- Closes the rear of a robot joint over its drive electronics. 450 a year.
- Heights are from the joint's front seam, along its axis.
- The housing is 115 mm across. Its open end is cut on a slope: 97.5 mm high on one side, 127.5 mm on the other.
- It has four M3 threads on a 101 mm circle, at 45° to the slope.
- A flat rubber gasket, 1.5 mm thick when free, lies in the seam and must end up 1.2 mm thick however hard the screws are tightened.
- Inside: a round circuit board of 88 mm, its top at 115.6 mm, with plugs up to 126 mm.
- Grinding dust, splashes and hand contact; IP54. Opened for service with a hex key.

ABS moulded in its final colour needs no painting, and 450 a year pays for a small mould if that mould stays simple. Everything therefore draws along the axis: the sides have 0.6° of draft, the screw wells open upward, and the sloping edge is just a sloping parting face. No slides are needed.

The wall is 2.4 mm. The top stands at 139.5 mm, which leaves 11 mm over the plugs. The edge is rounded to 3.5 mm.

Four wells, 5.8 mm wide at the floor with walls of 1.75 to 1.95 mm, sink the M3 heads. They clear the board's rim by 1.75 mm. Under each well a steel sleeve, moulded in, reaches through the gasket and stands on the housing. The screw then clamps metal against metal, and the gasket is squeezed by a fifth, however hard the screw is tightened. A plain foot would be a ring of 18 mm² of ABS, which yields at about 45 MPa: at 810 N, or 0.5 N m on an M3 screw. The usual 1.2 N m presses with 2000 N, and would crush the foot and squeeze the gasket further.

Each sleeve is 3.4 mm inside and 5.8 mm outside, cross-knurled where the plastic grips it, and runs from the well's floor down to the housing, with its lower end cut to the slope. That is 17.3 mm² of steel, which carries 115 MPa at 2000 N. The screws are of class 8.8 and stretch at about 2700 N, so the sleeve never presses with much more than 156 MPa. Steel bears that, and so does the housing's cast aluminium, which yields at about 165 MPa in its usual T6 temper. A sleeve of 5 mm outside would press with 256 MPa and sink in. The sleeves are set warm on pins in the mould, by hand, 1800 a year, and need no slide.

The part in FreeCAD (millimetres):

```python
"""Large cap."""

import math

import FreeCAD as App
import Part
from FreeCAD import Vector

GASKET_GAP = 1.2
DRAFT = 0.6
CLEARANCE = {2.5: 2.9, 3: 3.4, 4: 4.5, 5: 5.5, 6: 6.6, 8: 9}
HEAD = {2.5: 4.5, 3: 5.5, 4: 7, 5: 8.5, 6: 10, 8: 13}  # ISO 4762
SLEEVE_D = 5.8  # steel, under each cap screw; as wide as the well's floor

# z runs along the joint's axis from the turning seam to the cap, x along the branch
d = 115
length = 139.5
cap_depth = (42, 12)  # away from the branch, and at it
cap_edge = 3.5
cap_pcd = 101
small_screw = 3
cap_wall = 2.4

r = d / 2
slope = (cap_depth[0] - cap_depth[1]) / d
seam_z = length - sum(cap_depth) / 2
draft = math.tan(math.radians(DRAFT))
cap_floor = GASKET_GAP + small_screw  # the floor of a cap screw's well, above the seam


def above_seam(lift=0):
    """The space above the sloping plane between housing and cap."""
    normal = Vector(-slope, 0, 1).normalize()
    space = Part.makeBox(4 * r, 4 * r, length, Vector(-2 * r, -2 * r, 0))
    place = App.Placement(Vector(0, 0, seam_z) + normal * lift, App.Rotation(Vector(0, 0, 1), normal))
    return space.transformed(place.toMatrix())


def cap_screws(lift=0):
    """Where the four cap screws cross the seam, or so much above it."""
    places = []
    for k in range(4):
        angle = math.radians(45 + 90 * k)
        x, y = cap_pcd / 2 * math.cos(angle), cap_pcd / 2 * math.sin(angle)
        places.append(Vector(x, y, seam_z + slope * x + lift))
    return places


def ears(width, z, height):
    """Four tongues that reach in from the wall to the cap screws."""
    x = cap_pcd / 2
    low_r = width / 2
    top_r = low_r + height * draft
    tip = Part.makeCone(low_r, top_r, height, Vector(x, 0, z), Vector(0, 0, 1), 180)
    tip.rotate(Vector(x, 0, z), Vector(0, 0, 1), 90)
    section = Part.makePolygon([
        Vector(x, -low_r, z),
        Vector(x, low_r, z),
        Vector(x, top_r, z + height),
        Vector(x, -top_r, z + height),
        Vector(x, -low_r, z),
    ])
    ear = tip.fuse(Part.Face(section).extrude(Vector(2 * width, 0, 0))).removeSplitter()
    return [ear.rotated(Vector(0, 0, 0), Vector(0, 0, 1), 45 + 90 * k) for k in range(4)]


def drafted_disc(radius, z, height, edge):
    """A round block that narrows upwards, with its top edge rounded."""
    disc = Part.makeCone(radius, radius - height * draft, height, Vector(0, 0, z))
    top = [e for e in disc.Edges if e.CenterOfMass.z > z + height - 0.01]
    return disc.makeFillet(edge, top)


def cap_room():
    """The inside of the cap, round the four wells."""
    low = length - cap_depth[0] - 5
    room = drafted_disc(r - cap_wall, low, length - cap_wall - low, cap_edge - cap_wall + 0.5)
    return room.cut(ears(HEAD[small_screw] + 3.5, low, length - low))


low = length - cap_depth[0]
cap = drafted_disc(r, low, cap_depth[0], cap_edge)
cap = cap.cut(cap_room())
cap = cap.common(above_seam(GASKET_GAP))

# four steel sleeves, moulded in and drawn as one with the cap, stand on the housing and leave the gasket squeezed by a fifth
sleeves = []
for p in cap_screws(cap_floor):
    sleeve = Part.makeCylinder(SLEEVE_D / 2, cap_floor + 2, p - Vector(0, 0, cap_floor + 2))
    sleeves.append(sleeve.common(above_seam()))
cap = cap.fuse(sleeves).removeSplitter()

well = HEAD[small_screw] / 2 + 0.15
for p in cap_screws(cap_floor):
    cap = cap.cut(Part.makeCone(well, well + cap_depth[0] * draft, cap_depth[0], p))
    cap = cap.cut(Part.makeCylinder(CLEARANCE[small_screw] / 2, 2 * cap_floor, p - Vector(0, 0, 2 * cap_floor)))

result = cap.removeSplitter()
Part.show(result)
```
